We need the bracket that holds two air grippers at 90° to each other on a robot's tool plate. The datum is the line where the grippers' seating planes cross.

Both grippers are centred 55 mm from it. One is a chuck with three M5 threads on a 52 mm circle, one of them pointing away from the datum. The other grips blocks and has M5 threads at 37 and 73 mm. The tool plate is 69.85 mm wide and touches the bracket's inner faces from 111 to 133 mm, with its sides at 45° and 9.525 mm behind the seating planes. It has two M4 threads a side, at 117 mm and 22 mm either side of the middle. A hose clip needs an M4 thread on the block gripper's side, at 111 mm and 11 mm off the middle.

Stay within 138 mm of the datum, or the bracket hits the forearm. This counts on the cell stopping the wrist joint J5 at 115°: the arm itself bends to 135°, and a bracket with 133 mm legs hits from 118°. Each gripper with its load weighs up to 1.5 kg, doubled by acceleration, with its mass centre 80 mm out from its seat. 400 a year.

Two flat seats at a right angle make an angle section, so the bracket is a 69.85 mm length of 6061 angle, sawn, milled to size and drilled. There is nothing to weld, and the section itself keeps the seats square.

The legs are 133.35 mm long and end flush with the back of the tool plate. The plate closes the open side, so legs and plate form a stiff triangle.

Each leg is 9.525 mm thick. The worst load is 29 N at 80 mm, or 2.4 N m. Across the two plate screws, where 60.9 mm of width remains, the section modulus is 920 mm³ and the stress about 3 MPa. The thickness has to fill the 9.525 mm between the seating planes and the tool plate's sides, so it can't be cut to suit the stress. It also serves stiffness and knocks, and gives the hose clip's M4 screw a full thread without a nut.

All other holes are plain clearance holes, since the threads are in the grippers and the plate.

The part in build123d (millimetres):

```python
"""Tool bracket."""

import math
from dataclasses import dataclass, replace
from build123d import *

X, Y, Z = Vector(1, 0, 0), Vector(0, 1, 0), Vector(0, 0, 1)
PITCH = {3: 0.5, 4: 0.7, 5: 0.8, 6: 1, 8: 1.25, 10: 1.5, 12: 1.75, 16: 2}
CLEARANCE = {3: 3.4, 4: 4.5, 5: 5.5, 6: 6.6, 8: 9, 10: 11, 12: 13.5, 16: 18}


def frame(at=(0, 0, 0), way=Z, x=None):
    """A place whose Z points along way."""
    way = Vector(way).normalized()
    x = Vector(x) if x is not None else Y if abs(way.X) > 0.9 else X
    return Plane(origin=at, z_dir=way, x_dir=x - way * x.dot(way)).location


def polar(r, degrees):
    return r * math.cos(math.radians(degrees)), r * math.sin(math.radians(degrees))


def circle_of(pcd, count, start=0):
    return [polar(pcd / 2, start + 360 * k / count) for k in range(count)]


def point(place, x=0, y=0, z=0):
    return (place * Pos(x, y, z)).position


def heading(place, way=Z):
    return point(place, *way) - place.position


@dataclass(frozen=True)
class Screws:
    """A pattern of screws. The heads bear on the seat's XY plane, and the thread begins one grip below it."""

    seat: Location
    spots: list
    size: int
    length: float
    grip: float
    wall: float = 0  # thickness of the tapped wall, where the thread runs through it
    drilled: float = 0  # depth of a passage that goes on behind the thread
    kind: str = "Screw"

    def at(self, place):
        return replace(self, seat=place * self.seat)

    def seen_from(self, place):
        return self.at(place.inverse())

    def places(self, below=0):
        return [self.seat * Pos(x, y, -below) for x, y in self.spots]

    @property
    def thread_depth(self):
        return self.wall or math.ceil(self.length - self.grip + 1.5 * PITCH[self.size])

    @property
    def drill_depth(self):
        return self.wall or self.drilled or self.thread_depth + 2 * PITCH[self.size]

    @property
    def core(self):
        return round(self.size - PITCH[self.size] + 0.01, 1)

    def threads(self):
        return [{"male": False, "d": self.size, "pitch": PITCH[self.size], "from": point(p), "to": point(p, z=-self.thread_depth)} for p in self.places(self.grip)]


SHOULDER_OFFSET, SHOULDER_HEIGHT = 170, 520
UPPER_ARM, ELBOW_OFFSET, FOREARM, WRIST = 560, 155, 640, 118
FLANGE_TURN = 45
AT_ARM = Pos(-SHOULDER_OFFSET, 0, SHOULDER_HEIGHT)
AT_ELBOW = AT_ARM * Pos(0, 0, UPPER_ARM)
AT_WRIST = AT_ELBOW * Pos(-FOREARM, 0, ELBOW_OFFSET)
AT_FLANGE = frame((-WRIST, 0, 0), -X, (0, *polar(-1, FLANGE_TURN)))
TOOL_WIDTH = 69.85
TOOL_RECESS = 5.5
VEE_LEG = 133.35
VEE_WALL = 9.525
VEE_APEX = 101
TOOL_STATION = 55
AT_TOOL = AT_WRIST * AT_FLANGE * Pos(0, 0, -TOOL_RECESS)
AT_VEE = AT_TOOL * frame((0, 0, VEE_APEX), Y, (1, 0, -1))
AT_CHUCK, AT_GRIPPER = (AT_TOOL * Pos(0, 0, VEE_APEX) * Rot(0, 45 * side, 0) * Pos(TOOL_STATION * side, 0, 0) for side in (1, -1))
VEE_SCREWS = [Screws(Pos(0, 0, VEE_APEX) * Rot(0, 45 * side, 0), [(117 * side, -22), (117 * side, 22)], 4, 16, VEE_WALL) for side in (1, -1)]
CHUCK_SCREWS = Screws(frame((0, 0, -VEE_WALL), -Z), circle_of(52, 3), 5, 20, VEE_WALL)
GRIPPER_SCREWS = Screws(frame((0, 0, -VEE_WALL), -Z), [(-18, 0), (18, 0)], 5, 20, VEE_WALL)
CLIP_SCREW = Screws(Pos(0, 0, 2), [(0, 0)], 4, 10, 2, VEE_WALL)
AT_TOOL_CLIP = AT_GRIPPER * Pos(-56, -11) * Rot(0, 0, 185)  # between the leg's screws, where it stays clear of the forearm


def outline(corners, plane=Plane.XY):
    """A polygon; a corner with a third number is rounded by that radius."""
    with BuildSketch(plane) as sketch:
        Polygon(*[c[:2] for c in corners], align=None)
        for x, y, radius in (c for c in corners if len(c) == 3):
            fillet(sketch.vertices().sort_by_distance((x, y, 0))[0], radius)
    return sketch.sketch


def rod(d, start, end, *places, mode=Mode.ADD):
    with Locations(*[p * Pos(0, 0, (start + end) / 2) for p in places or [Location()]]):
        Cylinder(d / 2, abs(end - start), mode=mode)


def bore(d, start, end, *places):
    rod(d, start, end, *places, mode=Mode.SUBTRACT)


def prism(sketch, start, end, place=Location(), taper=0, mode=Mode.ADD):
    """Extrudes a flat sketch along the Z of a place."""
    way = heading(place) * math.copysign(1, end - start)
    faces = [f if f.normal_at().dot(way) > 0 else -f for f in (place * Pos(0, 0, start) * sketch).faces()]
    for face in faces:
        extrude(face, abs(end - start), taper=taper, mode=mode)


def clearance_holes(screws, recess=0, height=0):
    bore(CLEARANCE[screws.size], -screws.grip, 0, *screws.places())
    if recess:
        bore(recess, 0, height, *screws.places())


def tapped_holes(screws):
    mouths = screws.places(screws.grip)
    bore(screws.size, -screws.thread_depth, 0, *mouths)
    if not screws.wall:
        bore(screws.core, -screws.drill_depth, 0, *mouths)


VEE_HOLES = [s.seen_from(AT_VEE) for s in (*[v.at(AT_TOOL) for v in VEE_SCREWS], CHUCK_SCREWS.at(AT_CHUCK), GRIPPER_SCREWS.at(AT_GRIPPER))]
VEE_CLIP_THREAD = CLIP_SCREW.at(AT_TOOL_CLIP).seen_from(AT_VEE)

with BuildPart() as bracket:
    prism(outline([(0, 0), (VEE_LEG, 0), (VEE_LEG, VEE_WALL), (VEE_WALL, VEE_WALL), (VEE_WALL, VEE_LEG), (0, VEE_LEG)]), -TOOL_WIDTH / 2, TOOL_WIDTH / 2)
    for screws in VEE_HOLES:
        clearance_holes(screws)
    tapped_holes(VEE_CLIP_THREAD)

result = bracket.part
```
